Job: close the underside of a delivery robot between its wheel pivots, so that string and wet dirt stay off the cables. It carries nothing, and technicians take it off downward to reach the motor plugs.

Datum: robot centre, heights from the floor, x across, y along. Four pivot blocks have their undersides at z 46, each 26 mm wide about y ±150. Their M4 threads are at (116.5, -141.5), (116.5, 158.5), (-116.5, -158.5) and (-116.5, 141.5). Side plates have their inner faces at x ±126.5, with a hole for an M4 screw from outside at y 0, z 58.

Four 36 mm motors lie across at y ±75, z 60, reaching inward to x ±21.75. They swing up and down by 10.4 mm. Stay 40 mm off the floor. 100 a year.

A cover without load can be thin: 1 mm 5052 sheet, laser-cut, bent and powder coated against mopping water. At 100 a year that needs no tool.

The motors decide the shape. Even at rest their bellies are at z 42, below the tray's underside at 45, so the floor is cut away around each. The openings are 44 mm wide, 4 mm clear on each side, and leave a 36 mm spine that passes the motor ends with 3.75 mm to spare.

The floor lies flat against the blocks and has four 4.5 mm holes for their screws. It runs to y ±172, past the blocks, where 10 mm flanges stiffen its ends. Between the openings, a 100 mm lip on each side rises to z 66 against the side plate. It has a hole for a self-clinching M4 nut, since 1 mm sheet is too thin for a thread. All bends have a 1 mm inside radius.

The part in build123d (millimetres):

```python
"""Belly tray. A cover under the cables that carries nothing; it comes off downward, and bares the motors' plugs."""

from build123d import *

CLEAR = {2.2: 2.6, 3: 3.4, 4: 4.5, 5: 5.5, 6: 6.6}  # clearance holes, ISO 273
CLINCH_D = 5.4
WHEEL_R = 60
WHEEL_PITCH = 150
PIVOT_Z = WHEEL_R
PROFILE = 20
CHASSIS_X = 116.5
BLOCK_T = 18
TRAY_Z = 45
TRAY_T = 1
CHEEK_X = CHASSIS_X + PROFILE / 2  # inner face
SPINE_HALF = 18
TRAY_HALF_L = 172
TRAY_END_TOP = 55
MOTOR_WINDOW_W = 44
TRAY_LIP = (100, 66)
TRAY_LIP_SCREW_Z = 58
TRAY_SCREW_OFF = 8.5
BOTH = (1, -1)


def outline(*points):
    """A polygon; a third number rounds that corner."""
    with BuildSketch() as shape:
        Polygon(*[p[:2] for p in points], align=None)
        for p in points:
            if len(p) > 2:
                fillet(shape.vertices().sort_by_distance((p[0], p[1], 0))[0], p[2])
    return shape.sketch


def holes(d, spots):
    """Circles of one size."""
    with BuildSketch() as shape:
        with Locations(*spots):
            Circle(d / 2)
    return shape.sketch


def mirrored(half):
    """The points of an outline that is symmetric about x = 0, from its right half."""
    return [*half, *[(-p[0], *p[1:]) for p in reversed(half)]]


def channel(left, right, floor, top, t):
    """The section of a sheet with both edges bent up, inside radius t; outside sizes."""
    with BuildSketch() as shape:
        add(outline((left, top), (left, floor, 2 * t), (right, floor, 2 * t), (right, top)))
        add(outline((left + t, top), (left + t, floor + t, t), (right - t, floor + t, t), (right - t, top)), mode=Mode.SUBTRACT)
    return shape.sketch


def xy(place):
    return place.position.X, place.position.Y


def sideways(side, x, y, z):
    """A frame on one flank: Z outward, Y up."""
    return Location(Plane((side * x, y, z), (0, side, 0), (side, 0, 0)))


PIVOTS = [(side, y) for side in BOTH for y in (-WHEEL_PITCH, WHEEL_PITCH)]
ROCKER_AXLES = [(k * WHEEL_PITCH / 2, 0) for k in (-1, 1)]
BLOCKS = [sideways(side, CHASSIS_X - BLOCK_T / 2, y, PIVOT_Z) for side, y in PIVOTS]
WHEEL_ROWS = [y + spot[0] for y in (-WHEEL_PITCH, WHEEL_PITCH) for spot in ROCKER_AXLES]
TRAY_HOLES = [xy(block * Pos(TRAY_SCREW_OFF, 0, BLOCK_T / 2)) for block in BLOCKS]
TRAY_HALF_W, TRAY_KNEE = CHEEK_X - 2 * TRAY_T, TRAY_Z + 3 * TRAY_T


def lip_outline():
    """A side lip of the tray above its bend: y, z."""
    with BuildSketch() as shape:
        add(outline(*mirrored([(TRAY_LIP[0] / 2, TRAY_KNEE), (TRAY_LIP[0] / 2, TRAY_LIP[1], 5)])))
        add(holes(CLINCH_D, [(0, TRAY_LIP_SCREW_Z)]), mode=Mode.SUBTRACT)
    return shape.sketch


def floor_openings():
    """Room for the inner motors to swing, and screw holes."""
    with BuildSketch() as shape:
        with Locations(*[(side * (SPINE_HALF + CHEEK_X), y) for side in BOTH for y in WHEEL_ROWS[1:3]]):
            RectangleRounded(2 * CHEEK_X, MOTOR_WINDOW_W, 4)
        add(holes(CLEAR[4], TRAY_HOLES))
    return shape.sketch


with BuildPart() as tray:
    with BuildSketch(Plane.YZ):
        add(channel(-TRAY_HALF_L, TRAY_HALF_L, TRAY_Z, TRAY_END_TOP, TRAY_T))
    extrude(amount=TRAY_HALF_W, both=True)
    with BuildSketch(Plane.XZ):
        add(channel(-CHEEK_X, CHEEK_X, TRAY_Z, TRAY_KNEE, TRAY_T))
    extrude(amount=TRAY_LIP[0] / 2, both=True)
    extrude(floor_openings(), amount=TRAY_KNEE, dir=(0, 0, 1), mode=Mode.SUBTRACT)
    with BuildSketch(Plane.YZ.offset(CHEEK_X - TRAY_T), Plane.YZ.offset(-CHEEK_X)):
        add(lip_outline())
    extrude(amount=TRAY_T)

result = tray.part
```
